- Front half of the housing at the back of a powered hip exoskeleton. It lies between the belt and the electronics.
- Datum: midway between the hips, x right, y forward, z up.
- **Belt:** its outer face passes y = -106 at the middle, and its flanks turn forward by 18 degrees. Four 8 mm spacers pass through to it, square to the flanks, at about x ±42, z 137 and x ±38, z 97.
- **Frame tube:** 32 mm across, its middle at (0, -141, 133). An M3 screw clamps both housing halves on it there. The program calls it the crossmember. Its ends turn 18 degrees forward and 6 down, and leave the housing through foam 1 mm thick as squeezed. Sockets in them take the sliding arms; each has a collar 9 mm wide, whose outer face is at (±134, -106, 121).
- **Battery:** six cells lying across, with cans 65 mm long in a pack of 69, from z 50 to 114, front at y = -117.
- **Circuit board:** 60 x 90 mm, upright, middle at z = 101, front face at y = -111, five screws. An ear on its right, z 77 to 89.5, reaches x = 53 and takes the fifth. Notches in both edges, from x = ±22.5 outward and z 94 to 110, let the battery's upper ribs pass, and an 11.5 mm hole at x = 0, z = 133 clears the clamping screw's well.
- **Rear cover:** four more screws, driven from the belt side. Foam tape fills the 1 mm seam between the halves.
- **Ports:** a 12 mm power button and a 12 mm charging socket, reached from below.
- It must bear splashes. 3,000 a year.

The shell locates the battery, board and ports, and at this volume a moulding can include all the supports. PC-ABS V0 is flame-rated, which suits a case round lithium cells.

It is a tray with 2 mm walls, drawn fore and aft. Its floor follows the belt, and its walls lean 2 degrees to release.

Ribs 1.2 mm thick cradle the battery at 8 and 24 mm each side of the middle. Both places lie under the steel cans, which end at 32.5. Two end walls keep the pack from shifting sideways. Five bosses carry the board, and a central boss bears on the frame tube under the clamping screw. The board's boss at x = 49.5 is drawn 11 mm long, so that it runs into the floor all round. At 10 mm it would stop up to 0.4 mm short of the floor along its outboard edge, and the slot under it would not release.

The spacers' four holes, 8.2 mm, lie 18 degrees aslant to the mould's pull, and the ports' two, 12.2 mm, lie across it. All six are drilled in a jig, so the tool needs no slides for them. Sealant shuts the gap round each spacer against splashes. Each port has a flat land 3.4 mm thick for its nut, which runs on along the pull so that it also releases.

CAD program (CadQuery, mm):

```python
"""Inner shell."""

import math
import cadquery as cq

RIGHT, LEFT = 1, -1
SIDES = (RIGHT, LEFT)
COLLAR_AT = (134, -106, 121)  # right side
SWEEP, DROOP = 18, 6  # the sockets point forward and down
CROSS_D = 32
CROSS_BEND_R = 150
LUG_T = 8
LUG_AT = 82
LUG_SCREWS = (7, -33)
BELT_SPACER = (4.3, 8, 10)  # bore, outside, length
COLLAR_W = 9
SHELL_WALL, SHELL_GAP = 2, 1
BAND_SEAL = (1, 12)
DRAFT = 1
WALL_DRAFT = 2
RIB_DRAFT = 0.5
RIB_T = 1.2
HOUSING_ROWS = [  # x, front, parting, back, top, crease, bottom
    (0, -107, -142, -163, 154, 72, 45),
    (24, -105.5, -140, -161.5, 154, 72.5, 45.5),
    (46, -100, -134.5, -157, 152.5, 75, 48.5),
    (66, -96, -128, -151, 151, 82, 56),
    (80, -95, -123.5, -147, 149.5, 92, 70),
    (92, -94, -119.5, -143, 148, 104, 89),
    (103, -92.5, -116, -139.5, 146, 113, 101),
    (114, -90, -112.5, -135, 144, 116, 102),
    (138, -83, -104.5, -126.5, 141.5, 115, 99.5),
]
COVER_SCREWS = [(48, 63), (72, 101)]  # x and z, each side
TIE_SEAT = 21
TIE_WELL = 6.2
TIE_BOSS = 7
CRADLE_X = (8, 24)
CRADLE_PLAY = 0.3
CRADLE_Z = ((40, 55.2), (95, 109))
END_WALL_Z = (40, 72)
PORT_X, PORT_Y, PORT_D, PORT_LAND, PORT_PANEL = 73, -115, 12.2, 18, 3.4  # power button right, charging socket left
CELL_PITCH, PACK_HALF, PACK_AT = 18.5, 34.5, (-126.5, 59)  # 18650 cells, 18.4 x 65; y and z of the lowest
MAIN_BOARD_AT = (-111, 101)
MAIN_SCREWS = [(x, y) for x in (-26, 26) for y in (-41, 41)] + [(49.5, -20.5)]
BELT_BACK = 106  # behind the hip axis
BELT_PLAN = [(0, SWEEP, 120), (62, 90 - SWEEP, 97), (48, 90, 105), (60, 0, 0)]  # from the spine round to the front: straight, turn, radius
PANEL_HALF = 96
PANEL_T = 1.5


def sin(degrees):
    return math.sin(math.radians(degrees))


def cos(degrees):
    return math.cos(math.radians(degrees))


def tan(degrees):
    return math.tan(math.radians(degrees))


def handed(vector, side):
    x, y, z = cq.Vector(vector).toTuple()
    return cq.Vector(side * x, y, z)


SLIDE_WAY = cq.Vector(cos(DROOP) * cos(SWEEP), cos(DROOP) * sin(SWEEP), -sin(DROOP))
FORWARD = cq.Vector(-sin(SWEEP), cos(SWEEP), 0)  # square to the slide


def socket_frame(side):
    """At the collar's outer face: z along the slide, x forward."""
    return cq.Location(cq.Plane(handed(COLLAR_AT, side), handed(FORWARD, side), handed(SLIDE_WAY, side)))


def slab(x, y, z):
    """A box between the pairs of limits."""
    return cq.Solid.makeBox(x[1] - x[0], y[1] - y[0], z[1] - z[0], cq.Vector(x[0], y[0], z[0]))


def disc(diameter, z, at=(0, 0)):
    return cq.Solid.makeCylinder(diameter / 2, z[1] - z[0], cq.Vector(*at, z[0]), cq.Vector(0, 0, 1))


def cone(diameter, z, at=(0, 0), draft=DRAFT):
    """A boss or a well with draft: that wide at the first z, wider toward the second."""
    high = abs(z[1] - z[0])
    return cq.Solid.makeCone(diameter / 2, diameter / 2 + high * tan(draft), high, cq.Vector(*at, z[0]), cq.Vector(0, 0, z[1] - z[0]))


def rib(x, y, z, draft=RIB_DRAFT):
    """A box with draft: it has those limits at the first y, and widens toward the second."""
    def rim(at, grow):
        corners = [cq.Vector(x[i] + grow * (2 * i - 1), at, z[k] + grow * (2 * k - 1)) for i, k in ((0, 0), (1, 0), (1, 1), (0, 1))]
        return cq.Wire.makePolygon(corners, close=True)

    return cq.Solid.makeLoft([rim(y[0], 0), rim(y[1], abs(y[1] - y[0]) * tan(draft))], True)


def group(shapes):
    """Several solids on one workplane, to join or to cut together."""
    return cq.Workplane("XY").newObject(shapes)


def between(rows, x):
    """A row at x, on a smooth curve that passes through the given rows and never overshoots them."""
    rates = [[(v - u) / (b[0] - a[0]) for u, v in zip(a, b)] for a, b in zip(rows, rows[1:])]
    slopes = [rates[0], *([2 * p * q / (p + q) if p * q > 0 else 0 for p, q in zip(a, b)] for a, b in zip(rates, rates[1:])), rates[-1]]
    k = max(0, min(sum(row[0] <= x for row in rows) - 1, len(rows) - 2))
    h = rows[k + 1][0] - rows[k][0]
    t = (x - rows[k][0]) / h
    return [(1 + 2 * t) * (1 - t) ** 2 * a + t * (1 - t) ** 2 * h * p + t * t * (3 - 2 * t) * b + t * t * (t - 1) * h * q for a, b, p, q in zip(rows[k], rows[k + 1], slopes[k], slopes[k + 1])]


def steps(start, end, count):
    return [start + (end - start) * k / count for k in range(count + 1)]


def belt_frame(station, out=0):
    """On the belt's outer face at that distance from the spine: x along it to the right and forward, y up, z outward."""
    frame = cq.Location(cq.Plane((0, -BELT_BACK, 0), (1, 0, 0), (0, -1, 0)))
    for straight, turn, radius in BELT_PLAN:
        frame = frame * cq.Location((min(station, straight) if turn else station, 0, 0))
        station -= straight
        if station <= 0 or not turn:
            break
        angle = min(turn, math.degrees(station / radius))
        frame = frame * cq.Location((0, 0, -radius), (0, 1, 0), angle) * cq.Location((0, 0, radius))
        station -= math.radians(turn) * radius
        if station <= 0:
            break
    return frame * cq.Location((0, 0, out))


def cross_middle():
    """The middle of the crossmember, on its bend."""
    corner = cq.Vector(COLLAR_AT) - SLIDE_WAY * (COLLAR_AT[0] / SLIDE_WAY.x)
    inward = cq.Vector(0, SLIDE_WAY.y, SLIDE_WAY.z).normalized()
    return corner + inward * (CROSS_BEND_R * (1 / SLIDE_WAY.x - 1))


def along_pull(point):
    """z along the moulds' pull, toward the wearer."""
    return cq.Location(cq.Vector(point), cq.Vector(1, 0, 0), -90)


TIE_FRAME = along_pull(cross_middle())  # in the crossmember's middle, z toward the wearer


def lug_frame(side):
    return socket_frame(side) * cq.Location((0, 0, -LUG_AT - LUG_T / 2), (1, 0, 0), 0 if side == RIGHT else 180)


def belt_screw_frames(out):
    """z points at the wearer; the origin lies that far outside the belt's plan."""
    depth = (cq.Vector(belt_frame(PANEL_HALF, out).toTuple()[0]) - cq.Vector(COLLAR_AT)).dot(FORWARD)
    return [lug_frame(side) * cq.Location((depth, y, 0), (0, 1, 0), 90) for side in SIDES for y in LUG_SCREWS]


def housing_row(x, wall=0):
    """Front, parting, back, top, crease and bottom at x, that far inside the skin."""
    rows = [(-r[0], *r[1:]) for r in HOUSING_ROWS[:0:-1]] + HOUSING_ROWS
    _, front, parting, back, top, crease, bottom = between(rows, x)
    steep = math.hypot(1, (between(rows, x + 4)[6] - between(rows, x - 4)[6]) / 8)
    return front - wall, parting, back + wall, top - wall, crease + wall * steep * 0.3, bottom + wall * steep


def quarter(start, corner, end, full=0.58):
    start, corner, end = cq.Vector(start), cq.Vector(corner), cq.Vector(end)
    return cq.Edge.makeBezier([start, start + (corner - start) * full, end + (corner - end) * full, end])


def shell_section(x, wall):
    """A tray with a flat floor against the belt; it becomes round at the sockets."""
    front, parting, _, top, _, bottom = housing_row(x, wall)
    neck = min(1, abs(x) / HOUSING_ROWS[-2][0]) ** 4
    rim, radius, full = parting - OVERRUN - wall / 4, 7 + 11 * neck - wall, 0.9 - 0.3 * neck
    lean = (front - rim) * tan(WALL_DRAFT) * (1 - neck)
    return cq.Wire.assembleEdges([
        quarter((x, rim, top), (x, front, top - lean), (x, front, top - lean - radius), full),
        cq.Edge.makeLine(cq.Vector(x, front, top - lean - radius), cq.Vector(x, front, bottom + lean + radius)),
        quarter((x, front, bottom + lean + radius), (x, front, bottom + lean), (x, rim, bottom), full),
        cq.Edge.makeLine(cq.Vector(x, rim, bottom), cq.Vector(x, rim, top)),
    ])


def housing_body(section, wall):
    end = HOUSING_ROWS[-1][0]
    return cq.Workplane(obj=cq.Solid.makeLoft([section(x, wall) for x in steps(-end, end, 34)]))


def past_rim():
    """All that lies behind the inner shell's rim."""
    end = HOUSING_ROWS[-1][0] + 4
    return (
        cq.Workplane("XY")
        .spline([(x, housing_row(x)[1] + SHELL_GAP / 2) for x in steps(-end, end, 36)])
        .lineTo(end, -230)
        .lineTo(-end, -230)
        .close()
        .extrude(200)
        .val()
    )


def beyond_housing(short=0):
    """All that lies outboard of the housing's ends."""
    return [slab((-150, 150), (-150, 150), (-COLLAR_W - 0.5 - short, 120)).moved(socket_frame(side)) for side in SIDES]


def round_crossmember():
    return [disc(CROSS_D + 2 * BAND_SEAL[0], (-COLLAR_W - 20, 0)).moved(socket_frame(side)) for side in SIDES]


def cover_screw_frames():
    return [along_pull((side * x, housing_row(x)[1], z)) for side in SIDES for x, z in COVER_SCREWS]


def port_frame(side):
    """On the lower flank, z outward."""
    slope = (housing_row(PORT_X + 5)[5] - housing_row(PORT_X - 5)[5]) / 10
    plane = cq.Plane((PORT_X, PORT_Y, housing_row(PORT_X)[5]), (0, 1, 0), (slope, 0, -1)).rotated((0, WALL_DRAFT, 0))
    return cq.Location(cq.Plane(handed(plane.origin, side), handed(plane.xDir, side), handed(plane.zDir, side)))


OVERRUN = 1.8  # each half's skin runs so far past the parting, where it is trimmed
PACK_FRONT, PACK_REAR = PACK_AT[0] + CELL_PITCH / 2, PACK_AT[0] - CELL_PITCH * (cos(30) + 0.5)
PACK_BOTTOM, PACK_STEP = PACK_AT[1] - CELL_PITCH / 2, PACK_AT[1] + 2.5 * CELL_PITCH
MAIN_FRAME = cq.Location((0, *MAIN_BOARD_AT), (1, 0, 0), 90)


def each_side(x, y, z):
    return [rib(x, y, z), rib((-x[1], -x[0]), y, z)]


def cradle_ribs(places, y, z):
    return [wall for x in places for wall in each_side((x - RIB_T / 2, x + RIB_T / 2), y, z)]


def port_pad(side, start, z):
    """A flat land round a port; it runs on along the pull, so that it draws."""
    half = PORT_LAND / 2
    flare = half + (abs(start) + half) * tan(WALL_DRAFT)
    end = -math.copysign(half, start)
    pad = (
        cq.Workplane("XY", origin=(0, 0, z[0]))
        .polyline([(start, -flare), (end, -half), (end, half), (start, flare)])
        .close()
        .extrude(z[1] - z[0])
        .edges("|Z and >X" if end > 0 else "|Z and <X")
        .fillet(half - 1)
    )
    return pad.val().moved(port_frame(side))


def shell_outside():
    """What the mould's cavity forms."""
    wells = [cone(TIE_WELL, (TIE_SEAT, 45)).moved(TIE_FRAME)] + [cone(5.8, (2.5, 45)).moved(frame) for frame in cover_screw_frames()]
    return (
        housing_body(shell_section, 0)
        .union(group([port_pad(side, -16, (-1.8, 0)) for side in SIDES]))
        .cut(group(beyond_housing() + wells))
    )


def shell_hollow():
    tips = (PACK_AT[0] - 3, -98)
    saddles = cradle_ribs(CRADLE_X, tips, CRADLE_Z[0]) + cradle_ribs(CRADLE_X[1:], tips, CRADLE_Z[1])
    low, high, draft, can = PACK_BOTTOM + 0.05, PACK_STEP + CRADLE_PLAY, (PACK_FRONT - PACK_REAR) * tan(RIB_DRAFT), CELL_PITCH / 2
    pack = (
        cq.Workplane("YZ", origin=(-PACK_HALF, 0, 0))
        .polyline([(PACK_REAR, low - draft), (PACK_FRONT, low), (PACK_FRONT, high), (PACK_REAR, high + draft)])
        .close()
        .extrude(2 * PACK_HALF)
        .edges("|X and >Y")
        .fillet(can)
        .val()
    )
    hollow = (
        housing_body(shell_section, SHELL_WALL)
        .cut(group(beyond_housing(SHELL_WALL)))  # end walls
        .cut(group(each_side((PACK_HALF + CRADLE_PLAY, PACK_HALF + CRADLE_PLAY + RIB_T), tips, END_WALL_Z)))
    )
    hollow = (
        hollow.edges()
        .filter(lambda edge: edge.geomType() != "LINE" and abs(abs(edge.Center().x) - PACK_HALF) < 3)
        .filter(lambda edge: edge.Center().z < END_WALL_Z[1] - 1 or edge.Length() < 5)
        .fillet(SHELL_WALL / 2)
    )
    return (
        hollow.cut(group([wall.cut(pack) for wall in saddles]))
        .cut(group([cone(4.6, (0, -11), at).moved(MAIN_FRAME) for at in MAIN_SCREWS]))  # long enough for the outermost to run into the floor all round
        .cut(group([port_pad(side, 22, (-PORT_PANEL, 1)) for side in SIDES]))
        .cut(group([
            cone(TIE_WELL + 3.2, (TIE_SEAT - SHELL_WALL, 45)).moved(TIE_FRAME),
            cone(TIE_BOSS, (CROSS_D / 2 + 0.05, TIE_SEAT)).moved(TIE_FRAME),
        ]))
        .union(group([cone(3.4, (TIE_SEAT, CROSS_D / 2 - 1)).moved(TIE_FRAME)]))
        .union(group([past_rim(), *round_crossmember()]))
        .cut(group([cone(8.8, (0, 45)).moved(frame) for frame in cover_screw_frames()]))
        .union(group(
            [disc(3.2, (-1, 2.5)).moved(frame) for frame in cover_screw_frames()]
            + [disc(1.8, (-4.9, 1), at).moved(MAIN_FRAME) for at in MAIN_SCREWS]
        ))
    )


def shell_holes():
    """Frame on the outside, diameter and depth of the holes that lie aslant to the pull or across it, and are drilled."""
    return [(frame, BELT_SPACER[1] + 0.2, BELT_SPACER[2]) for frame in belt_screw_frames(-PANEL_T)] + [(port_frame(side), PORT_D, 8) for side in SIDES]


shell = (
    shell_outside()
    .cut(shell_hollow())
    .cut(group([disc(d, (-depth, 1)).moved(frame) for frame, d, depth in shell_holes()]))
)

result = shell
```
